The last link of our robot's arm carries the tool drive and swings about a cross axis. Both axes meet at the datum: x is the tool axis, z the swing axis.

Above, it hangs on a Ø149 disc at z = 25, which has a Ø92 ring, 3 mm proud, with screw heads 5 mm high inside it. The disc's eight M6 threads lie on Ø132, at ±68°, ±98°, ±128° and ±162° from x. Disc and wrist fill Ø149 up to z = 75; the wrist stands still while the link swings.

In front, a reducer seats at x = 110, its Ø115 flange under a Ø138 clamp ring: twelve M4 on Ø102, body Ø90 reaching 27.5 mm in, then a Ø42 input with screws, to 41 mm in.

Inside, two mitre gears, Ø40, mesh at the datum. The vertical shaft ends in an 8 × 19 × 6 bearing between z = -28 and -22. The room is greased through M10x1 ports.

Peak torque about z is 333 N m; light weight matters. Coolant and dust; 400 a year.

Two bored seats at right angles round a closed gear room make this a casting: A356, in sand on one core, parted in its middle plane. Bored from the front and from the top, the seats need only two set-ups.

The outside is a cone round the tool axis that opens to a Ø140 ring for the reducer. A flange of about Ø148 crosses it under the disc. The M6 screws go up through it from below, beside the cone, with spot faces that leave 13 mm of metal under the heads.

From the top follow a Ø92 pilot, 6 mm deep for the screw heads, a Ø44 gear room that clears the gears by 2 mm, and the bearing's seat, Ø19.02, so that its outer ring slides. The front bore is Ø90, then Ø45 for the reducer's input.

Two M10x1 ports on one side let grease in and out. The thinnest place is 2.5 mm, between input room and top seat; the disc bolted over it backs it up.

A full cone round a straight Ø44 core would leave metal up to 38 mm thick, and 0.3 kg of it would stand on the disc's seat and be milled off, down to that 2.5 mm wall, which might then be porous and weep grease. So the raw casting ends about 3 mm over the seat, straight across as far as x = 72 so that it draws. Up to there the wall is cut from about 10 mm of raw metal, not 40.

The core widens from x = 20 to 60, below z = 10, to 10 mm inside the cone. That takes 0.2 kg off the finished part, though the room can hold 0.08 kg more grease. A boss stays behind the outlet port, whose Ø22 spot face would otherwise almost break through; it runs on into the room's roof and front wall, so that the core has no thin sand beside it. What stays thick in the raw casting is the nose, 28 mm, the ring round the reducer, 28 mm, and the web behind it, 24 mm, or about 31 mm where the boss meets it.

CAD program (build123d, mm):

```python
"""Tilting body."""

import functools
import math
from typing import NamedTuple
from build123d import *

DRAFT = 1.2  # of the sand castings, degrees
STOCK = 3  # on their machined faces
SLIP = 0.02  # clearance of the bearing's outer ring, which slides
LEAD = 0.5  # lead-in chamfers
PITCH = {3: 0.5, 4: 0.7, 5: 0.8, 6: 1, 8: 1.25, 10: 1.5, 12: 1.75, 16: 2}
CLEAR = {3: 3.4, 4: 4.5, 5: 5.5, 6: 6.6, 8: 9, 10: 11, 12: 13.5, 16: 17.5}  # ISO 273, medium
DRILL_POINT = 140


def oblong(u0, u1, v0, v1, radius=0):
    return [(u0, v0, radius), (u1, v0, radius), (u1, v1, radius), (u0, v1, radius)]


def polar(radius, angles, centre=(0, 0)):
    return [(centre[0] + radius * math.cos(math.radians(a)), centre[1] + radius * math.sin(math.radians(a))) for a in angles]


def spaced(count, first=0):
    return [first + k * 360 / count for k in range(count)]


class Land(NamedTuple):
    """A faced ring."""
    name: str
    up: str
    centre: tuple
    at: float
    inner: float
    outer: float


class Flat(NamedTuple):
    """A faced pad."""
    name: str
    up: str
    corners: list
    at: float


class Bore(NamedTuple):
    name: str
    up: str
    centre: tuple
    at: float
    d: float
    depth: float
    cored: float = 0  # the hole that is there before
    lead: float = LEAD


class Slot(NamedTuple):
    name: str
    up: str
    start: tuple
    end: tuple
    at: float
    width: float
    depth: float


class Groove(NamedTuple):
    """For an O-ring in a face."""
    name: str
    up: str
    centre: tuple
    at: float
    d: float
    width: float
    depth: float


class Holes(NamedTuple):
    name: str
    up: str
    points: list
    at: float
    d: float
    depth: float
    kind: str = "drill"  # or "tap", "ream", "flat"
    pitch: float = 0  # if it is not the coarse one
    sink: float = 0  # diameter of a countersink
    point: float = DRILL_POINT


def grease_ports(up, points, at, wall, spot=0):
    """M10x1 threads for a nipple and its outlet plug; spot: depth of their spot faces."""
    return [Holes("spot faces", up, points, at + spot * int(up[0] + "1"), 22, spot, "flat")] * (spot > 0) + [Holes("grease threads", up, points, at, 10, wall, "tap", 1)]


class Wave(NamedTuple):
    """A strain wave unit; its flange seats on z = 0 and its output looks up."""
    name: str
    flange_d: float
    flange: float
    bolt_r: float
    bolt: int
    body_d: float
    depth: float
    output_d: float
    output_z: float
    output_bolt_r: float
    shaft_d: float
    bore: float
    input_d: float
    input_z: float
    input_bolt_r: float
    input_bolt: int
    grams: tuple  # housing, output, input
    room: float = 0.3  # round the output


WAVE_25 = Wave("strain wave reducer, high-torque hollow unit 25 with output pilot and crossed roller bearing, 100 to 1, 87 N m, bore 29", 115, 9, 51, 4, 90, 27.5, 76, 21, 28.5, 35, 29, 42, -33.5, 17.75, 3, (1480, 480, 140))
CROSS_BEARING = (8, 19, 6)
J5_RIM_R = 74
J5_SPLIT, J5_PILOT, HAND_FLANGE = 25, (92, 3), 11  # heights above J6, the tool axis (J5 is the swing axis); of the pilot, diameter and height
J6_RING_R = 70
J6_SEAT = 110
HAND_POINTS = polar(66, [hand * a for hand in (1, -1) for a in (68, 98, 128, 162)])
J6_HOLES = Holes("reducer threads", "+X", polar(WAVE_25.bolt_r, spaced(12)), J6_SEAT, WAVE_25.bolt, 13, "tap")


def outline(corners):
    """A face from corners (u, v) or (u, v, radius)."""
    points, ends, edges = [Vector(c[0], c[1]) for c in corners], [], []
    for k, corner in enumerate(corners):
        at, radius = points[k], corner[2] if len(corner) > 2 else 0
        back, on = (points[k - 1] - at).normalized(), (points[(k + 1) % len(points)] - at).normalized()
        half = math.radians(back.get_angle(on)) / 2
        run = radius / math.tan(half)
        ends.append((at + back * run, at + (back + on).normalized() * (radius / math.sin(half) - radius) if radius else None, at + on * run))
    for k, (start, crown, end) in enumerate(ends):
        if crown is not None:
            edges.append(Edge.make_three_point_arc(start, crown, end))
        edges.append(Edge.make_line(end, ends[(k + 1) % len(ends)][0]))
    face = Face(Wire(edges))
    return face if face.normal_at().Z > 0 else -face


def side(y):
    """The plane at y, with x and z as its coordinates; it faces -y."""
    return Plane.XZ.offset(-y)


def prism(corners, plane, length):
    return Solid.extrude(plane * outline(corners), plane.z_dir * length)


def drafted(corners, plane, length, taper=DRAFT):
    """A prism that narrows away from its plane."""
    face = plane * outline(corners)
    return Solid.extrude_taper(face if length > 0 else -face, plane.z_dir * length, taper)


def slab(corners, half, edge=0):
    """A side outline drawn to both sides of the parting at y = 0, with draft and rounded edges."""
    near = drafted(corners, side(0), half)
    if edge:
        near = near.fillet(edge, near.faces().sort_by(Axis.Y)[0].edges())
    return near.fuse(near.mirror(Plane.XZ))


def turned(profile, plane=Plane.XY):
    """A profile of (radius, height) corners revolved about the plane's normal."""
    return plane * Solid.revolve(Plane.XZ * outline(profile), 360, Axis.Z)


def rod(radius, start, end, plane=Plane.XY):
    return Solid.make_cylinder(radius, abs(end - start), plane.offset(min(start, end)))


def about_x(y=0, z=0):
    """For round features along x: heights on this plane are values of x."""
    return Plane((0, y, z), x_dir=(0, 0, -1), z_dir=(1, 0, 0))


def facing(up, point, at):
    """The plane at a feature's mouth, looking out of the metal; up may also be a slanted plane."""
    if isinstance(up, Plane):
        return Plane(up.from_local_coords((*point, at)), x_dir=up.x_dir, z_dir=up.z_dir)
    axis, origin, normal = "XYZ".index(up[1]), list(point), [0, 0, 0]
    origin[axis:axis] = [at]
    normal[axis] = 1 if up[0] == "+" else -1
    return Plane(tuple(origin), x_dir=(0, 1, 0) if axis == 0 else (1, 0, 0), z_dir=tuple(normal))


def drilled(holes):
    """Diameter and full depth of the drill that opens these holes."""
    if holes.kind == "tap":
        pitch = holes.pitch or PITCH[holes.d]
        return holes.d - pitch, holes.depth + 2 * pitch
    return (holes.d - 0.2, holes.depth + 1) if holes.kind == "ream" else (holes.d, holes.depth)


def removed(cut):
    """The solids that a feature takes away."""
    if isinstance(cut, Holes):
        d, depth = drilled(cut)
        point = 0 if cut.kind == "flat" else d / 2 / math.tan(math.radians(cut.point / 2))
        profile = [(0, STOCK), (0, -depth - point), (d / 2, -depth)] + [(d / 2, -cut.depth), (cut.d / 2, -cut.depth)] * (d < cut.d)
        profile += [(cut.d / 2, (cut.d - cut.sink) / 2), (cut.sink / 2, 0), (cut.sink / 2, STOCK)] if cut.sink else [(cut.d / 2, STOCK)]
        return [turned(profile, facing(cut.up, p, cut.at)) for p in cut.points]
    if isinstance(cut, Flat):
        corners = [facing(cut.up, c[:2], cut.at) for c in cut.corners]
        return [Solid.extrude(Face(Wire.make_polygon([c.origin for c in corners])), corners[0].z_dir * 2 * STOCK)]
    if isinstance(cut, Slot):
        a, b = facing(cut.up, cut.start, cut.at), facing(cut.up, cut.end, cut.at)
        half, length = cut.width / 2, (b.origin - a.origin).length
        way = Plane(a.origin, x_dir=b.origin - a.origin, z_dir=a.z_dir)
        return [prism(oblong(0, length, -half, half), way, -cut.depth).fuse(rod(half, -cut.depth, 0, a), rod(half, -cut.depth, 0, b))]
    plane = facing(cut.up, cut.centre, cut.at)
    if isinstance(cut, Land):
        return [turned(oblong(cut.inner, cut.outer, 0, 2 * STOCK), plane)]
    if isinstance(cut, Groove):
        return [turned(oblong((cut.d - cut.width) / 2, (cut.d + cut.width) / 2, -cut.depth, 1), plane)]
    mouth = [(cut.d / 2, -cut.lead)] * (cut.lead > 0) + [(cut.d / 2 + cut.lead, 0)]
    return [turned([(0, 0), (0, -cut.depth), (cut.d / 2, -cut.depth), *mouth], plane)]


def machine(cuts):
    """Takes the features out of the part that is being built."""
    for cut in cuts:
        add(removed(cut), mode=Mode.SUBTRACT)


# Seen from the side, the raw casting ends STOCK over the disc's seat, as far as x = 72
HAND_SIDE = [(-60, -80), (120, -80), (120, 80), (72, 80), (72, J5_SPLIT + STOCK, 3), (-60, J5_SPLIT + STOCK)]


@functools.cache
def hand_skin():
    with BuildPart() as skin:
        add(turned([(0, -50), (23, -48, 18), (64, 78), (J6_RING_R, 81, 2), (J6_RING_R, J6_SEAT + STOCK), (0, J6_SEAT + STOCK)], about_x()) & slab(HAND_SIDE, 80))
        add(turned([(0, HAND_FLANGE - 6), (J5_RIM_R, HAND_FLANGE - 2, 4), (J5_RIM_R, J5_SPLIT + 5), (0, J5_SPLIT + 5)]) & slab(oblong(-80, 80, HAND_FLANGE - 2.5, J5_SPLIT + 4), 80))
    return skin.part


def hand_room():
    with BuildPart() as room:
        add(turned([(0, -22), (22, -22, 8), (22, 66), (20, 68), (20, 84), (41, 86, 3), (42, J6_SEAT + 6), (0, J6_SEAT + 6)], about_x()))
        add(turned([(0, 18), (35, 20, 6), (48, 60, 6), (0, 62)], about_x()) & slab(oblong(10, 70, -60, 10), 60))  # wider under the disc's seat, 10 inside the cone
        add(drafted(oblong(33, 75, -21, 20, 8), side(60), 26), mode=Mode.SUBTRACT)  # boss behind the outlet port
    return room.part


HAND_FRONT = [Land("reducer seat", "+X", (0, 0), J6_SEAT, 38, J6_RING_R + 2), Bore("reducer bore", "+X", (0, 0), J6_SEAT, WAVE_25.body_d, WAVE_25.depth + 1, 44), J6_HOLES,
              Bore("input room", "+X", (0, 0), J6_SEAT - WAVE_25.depth - 1, WAVE_25.input_d + 3, 15, 40, 0)]
HAND_TOP = [Bore("disc seat", "+Z", (0, 0), 66, 2 * J5_RIM_R + 3, 66 - J5_SPLIT, 0, 0), Bore("disc pilot", "+Z", (0, 0), J5_SPLIT, J5_PILOT[0], 6),
            Bore("gear room", "+Z", (0, 0), J5_SPLIT - 6, 44, 39, 0, 0), Bore("bearing seat", "+Z", (0, 0), -20, CROSS_BEARING[1] + SLIP, 9),
            Holes("screw holes", "+Z", HAND_POINTS, J5_SPLIT, CLEAR[6], 19)]
HAND_UNDER = [Holes("spot faces", "-Z", HAND_POINTS, HAND_FLANGE - 3, 12, 4, "flat")]
HAND_NIPPLE, HAND_PLUG = grease_ports("+Y", [(-6, -6)], 31, 13, 10), grease_ports("+Y", [(48, -6)], 48, 15, 10)

with BuildPart() as body:
    add(hand_skin())
    add(hand_room(), mode=Mode.SUBTRACT)
    machine(HAND_FRONT + HAND_TOP + HAND_UNDER + HAND_NIPPLE + HAND_PLUG)

result = body.part
```
